Two air bellows in a glove's finger meet end to end, and this fitting joins them so that air runs on from one to the next. Each bellows ends in a soft plastic neck with a 10 mm bore and a 0.5 mm wall. The necks are fixed in two metal ears, 19 mm apart between their middles, and each reaches 6 mm from its ear's middle toward the other. The fitting goes in through one ear's 11.5 mm hole before the second bellows is fitted. Pressure swings between minus 75 and plus 100 kPa, with relief at 130; the chain is fed through a 3 mm bore. Seven a glove make 140,000 a year.

The necks' mouths are 19 − 12 = 7 mm apart, and that gap does the locking. Two shoulders 7 mm apart lie between the mouths, so the fitting can't back out of either neck while the ears hold them.

A spigot on each side has a 10.4 mm shank, which stretches the neck 4%, and an 11.1 mm barb, which stretches it 11% and seals. Its nose tapers to 9.4 mm to find the bore. Nothing is over 11.2 mm across, so the part passes the ear with 0.15 mm a side. It is 18 mm long.

The bore is 7 mm, far wider than the 3 mm feed, and leaves about 1.1 mm of wall at the nose. It widens by 0.2 mm toward each end, so two core pins that meet in the middle draw out freely. Acetal is stiff enough to keep the barb's edge under the neck's squeeze.

The model, in OpenSCAD:

```openscad
// Connector.

$fn = 96;

EAR_PITCH = 19;
NECK_R = 5.5;
NECK_LENGTH = 6;
NECK_WALL = 0.5;  // pressed to size between the mould and a polished pin
NECK_BORE_R = NECK_R - NECK_WALL;
SHANK_R = NECK_BORE_R + 0.2;
BARB_R = NECK_BORE_R + 0.55;
NOSE_R = NECK_BORE_R - 0.3;
NECK_SPIGOT = [[0, SHANK_R], [2.2, SHANK_R], [2.2, BARB_R], [5.5, NOSE_R]];
NECK_SPIGOT_BORE = 7;
CONNECTOR_R = 5.25;
CONNECTOR_RIB_R = 5.6;  // it passes through an ear
BORE_TAPER = 0.1;
FLANGE = 1;

// A barbed spigot's outline, in the order of rising x.
function spigot(shape, start, side) = [
    for (i = [0 : len(shape) - 1])
        let (p = shape[side > 0 ? i : len(shape) - 1 - i])
        [start + side * p.x, p.y]
];

// Its shoulders lie between the mouths of two necks, which the ears hold, so it can't back out of either.
function connector_outline(pitch) =
    let (
        half = pitch / 2 - NECK_LENGTH,
        body = concat(
            [
                [FLANGE / 2, CONNECTOR_RIB_R],
                [FLANGE, CONNECTOR_R],
                [half - FLANGE / 2, CONNECTOR_R],
                [half, NECK_R]
            ],
            spigot(NECK_SPIGOT, half, 1)
        )
    )
    concat(spigot(body, 0, -1), body);

// The bore of two core pins that meet in the middle, in the order of falling x.
function waisted(outside, d) = [
    [outside[len(outside) - 1].x, d / 2 + BORE_TAPER],
    [0, d / 2],
    [outside[0].x, d / 2 + BORE_TAPER]
];

CONNECTOR = connector_outline(EAR_PITCH);
CONNECTOR_BORE = waisted(CONNECTOR, NECK_SPIGOT_BORE);
profile = concat(CONNECTOR, CONNECTOR_BORE);

rotate([0, 90, 0])
    rotate_extrude()
        polygon([for (p = profile) [p.y, p.x]]);
```
